Design the spring that holds a heat sink on a chip, pressing at its centre with 12 to 40 N for five years at about 100 °C. The datum is the centre of a groove floor in the sink: the groove runs 40 mm along x, is 1.5 mm wide and 1.9 mm deep, and its edges are closed over the spring at x ±8.5 mm. Two fixed hoops of 0.8 mm wire stand across the x direction at (27.6, −16.7) and (−27.6, 16.7), each with an opening 4.28 mm wide and its crown's underside 2.2 mm above the datum. Hands must be able to hook and free it, and nothing may pass x ±30.5. Yearly need: 100,000.

Hoops at opposite corners suit a single Z of wire: the middle lies in the groove and twists, the arms bend, and the two hook forces balance about the centre. Stainless 301 spring wire is formed on a CNC machine and stress relieved.

The drawn shape is the fitted one. Free, each arm stands 22° higher from a knee 4.5 mm off the centre line, 4.5 mm at the hook. At 0.53 mm/N that gives about 8.5 N a hook, 17 N in all. In 1.0 mm wire it would be 8 N and in 1.5 mm wire 41 N, both outside the range, so the wire is 1.2 mm. Bending stress at the arm's root is 32 × 8.5 × 16.7 / (π × 1.2³), about 840 MPa, which hard spring wire carries.

The arms run at x ±24.3, leaving 3.7 mm to the sink; passing a hoop takes 2.3 mm. Tips turned up 45° keep them hooked. The middle has a shallow bow.

The model, in FreeCAD:

```python
"""Spring clip, as fitted. z = 0 is the axis of the wire where it lies in the groove, 0.6 mm above the datum on the groove floor."""

from math import radians, sin, tan
import FreeCAD as App
import Part
from FreeCAD import Vector

WIRE = 1.2
BOW_L, ARM_X, ARM_L, WIRE_R = 7, 24.3, 16.7, 1.8
HOOK_X = 29.1
BOW_H, BOW_R, ARM_RISE, KNEE_Y, HOOK_H, HOOK_ANGLE = 0.9, 30, 1, 4.5, 0.8, 45


def clip_corners():
    """The wire's corners from tip to tip, each with its bend radius."""
    half = [(BOW_L, 0, 0), (ARM_X, 0, 0), (ARM_X, -KNEE_Y, 0), (ARM_X, -ARM_L, ARM_RISE),
            (HOOK_X - HOOK_H / tan(radians(HOOK_ANGLE)), -ARM_L, ARM_RISE), (HOOK_X, -ARM_L, ARM_RISE + HOOK_H)]
    corners = [(-x, -y, z) for x, y, z in half[::-1]] + [(0, 0, BOW_H)] + half
    return corners, [BOW_R if x == 0 else WIRE_R for x, _, _ in corners[1:-1]]


def bent_wire(points, radii):
    """A path of straight lines through the points, with an arc at each inner corner."""
    edges, start = [], points[0]
    for before, corner, after, r in zip(points, points[1:], points[2:], radii):
        u, v = (before - corner).normalize(), (after - corner).normalize()
        half_angle = u.getAngle(v) / 2
        setback = r / tan(half_angle)
        arc_start, arc_end = corner + u * setback, corner + v * setback
        arc_mid = corner + (u + v).normalize() * (r / sin(half_angle) - r)
        edges.append(Part.LineSegment(start, arc_start).toShape())
        edges.append(Part.Arc(arc_start, arc_mid, arc_end).toShape())
        start = arc_end
    edges.append(Part.LineSegment(start, points[-1]).toShape())
    return Part.Wire(edges)


corners, radii = clip_corners()
points = [Vector(*c) for c in corners]
path = bent_wire(points, radii)

profile = Part.Wire(Part.Circle(points[0], points[1] - points[0], WIRE / 2).toShape())
result = path.makePipeShell([profile], True, False)
Part.show(result)
```
